An operator's console, 1.9 kg, has to sit outside the rear guard rail of a picking platform, where the picker can reach its joysticks. Take the rail's outermost face as x = 0, with x running away from the platform, and the console's seat as z = 0. The rail is a level steel tube, 32 mm across, with its centre at z = 132; it is straight for 165 mm of the console's width. Two M6 threads in the console's base lie at x = 85, 140 mm apart, and a 20 mm cable gland hangs down midway between them. The base reaches x = 150 and is 200 mm wide; above z = 69 a wider head begins. People lean on it with 300 N. It stands in the rain. Make 50 a year.

The rail is well above the console's seat, so the support must hang from it. One folded sheet does that: a back plate 150 mm high that is welded to the rail, a floor 170 mm deep and a sloping lip that guards the console's base.

I choose 3 mm S355, 230 mm wide, laser-cut and folded twice. Once welded, it is painted together with the rail, against the rain. A person leaning 300 N on the lip's edge, 195 mm out from the back plate, puts 300 × 195 = 58,500 N mm into that plate. Over the 165 mm of weld that is about 236 MPa, at which mild steel (235 MPa) would yield; S355 carries it with a factor of 1.5.

The floor has two 6.6 mm holes for the M6 screws, put in from below, and a 24 mm hole that lets the gland through with 2 mm all round.

CAD program (FreeCAD, mm):

```python
"""Console tray. Here x runs toward the platform, so the console lies at negative x; z = 0 is the floor's underside, 3 below the console's seat."""

import math
import FreeCAD as App
import Part
from FreeCAD import Vector

THROUGH = 4000  # a cut that passes through any piece
Z = Vector(0, 0, 1)

CONSOLE_TRAY_T = 3
CONSOLE_TRAY_SPAN = (-115, 115)
CONSOLE_TRAY_SECTION = [(-1.5, 150), (-1.5, 1.5), (-170, 1.5), (-195, 70)]
CONSOLE_TRAY_HOLES = [(-85, -70), (-85, 70)]
CONSOLE_TRAY_HOLES_2 = [(-85, 0)]


def closed(corners):
    """A face from (start, middle, end) arcs and (point,) corners, joined by straight lines."""
    edges = []
    for here, after in zip(corners, corners[1:] + corners[:1]):
        if len(here) == 3:
            edges.append(Part.Arc(*here).toShape())
        if (here[-1] - after[0]).Length > 1e-5:
            edges.append(Part.makeLine(here[-1], after[0]))
    return Part.Face(Part.Wire(edges))


def rounded(before, here, after, radius):
    """The arc that rounds a corner."""
    a, b = (before - here).normalize(), (after - here).normalize()
    half = a.getAngle(b) / 2
    reach = radius / math.tan(half)
    middle = (a + b).normalize() * (radius * (1 / math.sin(half) - 1))
    return here + a * reach, here + middle, here + b * reach


def outline(points):
    """A polygon through (u, v, radius); a radius other than 0 rounds that corner."""
    at = [Vector(u, v, 0) for u, v, radius in points]
    return closed([rounded(at[k - 1], at[k], at[(k + 1) % len(at)], p[2]) if p[2] else (at[k],) for k, p in enumerate(points)])


def strip(middle, t):
    """The section of a folded sheet along its middle line, with an inside radius of t."""
    at, sides = [Vector(u, v, 0) for u, v in middle], ([], [])
    for k in range(len(at)):
        a = (at[max(k, 1)] - at[max(k, 1) - 1]).normalize()
        b = (at[k + 1] - at[k]).normalize() if k + 1 < len(at) else a
        out, turn = Z.cross(a + b) * (t / 2 / (1 + a.dot(b))), a.cross(b).z
        for side, sign in zip(sides, (1, -1)):
            corner = at[k] + out * sign
            side.append((corner.x, corner.y, 0 if abs(turn) < 1e-6 else t + t * (turn * sign < 0)))
    return outline(sides[0] + sides[1][::-1])


section = strip(CONSOLE_TRAY_SECTION, CONSOLE_TRAY_T)
section.Placement = App.Placement(Vector(0, CONSOLE_TRAY_SPAN[1], 0), App.Rotation(Vector(1, 0, 0), 90))
tray = section.extrude(Vector(0, CONSOLE_TRAY_SPAN[0] - CONSOLE_TRAY_SPAN[1], 0))

holes = [Part.makeCylinder(6.6 / 2, 2 * THROUGH, Vector(x, y, -THROUGH)) for x, y in CONSOLE_TRAY_HOLES]
holes += [Part.makeCylinder(24 / 2, 2 * THROUGH, Vector(x, y, -THROUGH)) for x, y in CONSOLE_TRAY_HOLES_2]

result = tray.cut(holes)
Part.show(result)
```
